Liquid propane has to get from the condenser's last tube to the filter drier of a bench chiller. Design the line between them for 25 bar.

Zero is the centre of the condenser tube's open end; x is to the right, y back, z up, in mm.

- Condenser tube: bore 6.44, facing up.
- Drier inlet: bore 6.44, also facing up, at (0, 83.15, -92).
- A sheet wall stands between them at y 67 to 68; its top is at z -10.6.
- A fan frame behind that wall ends at x -8.75.
- A half-round bend of 6.35 tube joins (0, 43.3) and (-12.5, 21.65); its top is at z 22.2. The line must not touch it.
- Screw and clip ends hang down to z 32.9 above the way.

The drier comes with the line already fitted and is lowered in from above. The compressor nearby shakes at 58 Hz. 1,000 lines a year.

Both sockets face up, so the line is an upside-down U: one downward move brings its free end into the condenser tube. Everything lies in one plane, with two equal bends.

I bend it from copper tube, 6.35 × 0.7 mm. It enters each 6.44 mm bore by 6 mm, with 0.09 mm of play for the braze. Hoop stress at 25 bar is 2.5 × 4.95 / (2 × 0.7) ≈ 9 MPa.

The level run has its axis 27 mm above the condenser tube's end. There it passes over the sheet wall, 3.3 mm from the return bend and 2.7 mm below the screw and clip ends. Both gaps are small, but a lower run would near the bend and a higher one the screws.

The bends have a radius of 15 mm, 2.4 tube diameters. That leaves 12 mm of straight tube above the condenser joint for the torch. The long leg clears the fan frame by 5.6 mm. Shaking is to be tested.

The model, in OpenSCAD:

```openscad
// Liquid line. The brief's zero, the centre of the condenser tube's open end,
// lies here at [68.75, 32.85, 297]; the axes point the same ways.

$fn = 96;

FIN_Y = 54.5;
TUBE_PITCH = 25;
TUBE_TOP = 297;
LAP = 6;  // depth of a brazed socket
NARROW_TUBE = [6.35, 0.7];  // outer diameter, wall
TUBES = [for (row = [0:2], k = [0:5])
    [(k - 2.25) * TUBE_PITCH * pow(-1, row), FIN_Y + (1 - row) * TUBE_PITCH * sin(60)]];
LINE_Y = 116;
LINE_Z = 324;
LINE_R = 15;
DRIER_L = 90;
DRIER_Z = 115;
LIQUID_X = TUBES[len(TUBES) - 1][0];
LIQUID_Y = TUBES[len(TUBES) - 1][1];
eps = 0.01;

// A leg along +y of the drawing plane, from p up to height top.
module leg(p, top, d) {
    translate(p)
        rotate([-90, 0, 0])
            cylinder(d = d, h = top - p[1]);
}

// A quarter bend about centre p, starting at angle a.
module bend(p, a, d) {
    translate(p)
        rotate([0, 0, a])
            rotate_extrude(angle = 90)
                translate([LINE_R, 0])
                    circle(d = d);
}

// The solid run of the line, its open ends lengthened by over.
module route(d, over = 0) {
    bend_z = LINE_Z - LINE_R;

    translate([LIQUID_X, 0, 0])
        rotate([90, 0, 90]) {
            leg([LIQUID_Y, TUBE_TOP - LAP - over], bend_z + eps, d);
            bend([LIQUID_Y + LINE_R, bend_z], 90, d);
            translate([LIQUID_Y + LINE_R - eps, LINE_Z])
                rotate([0, 90, 0])
                    cylinder(d = d, h = LINE_Y - LIQUID_Y - 2 * LINE_R + 2 * eps);
            bend([LINE_Y - LINE_R, bend_z], 0, d);
            leg([LINE_Y, DRIER_Z + DRIER_L - LAP - over], bend_z + eps, d);
        }
}

module piece(size) {
    d = size[0];
    wall = size[1];

    difference() {
        route(d);
        route(d - 2 * wall, over = 1);
    }
}

piece(NARROW_TUBE);
```
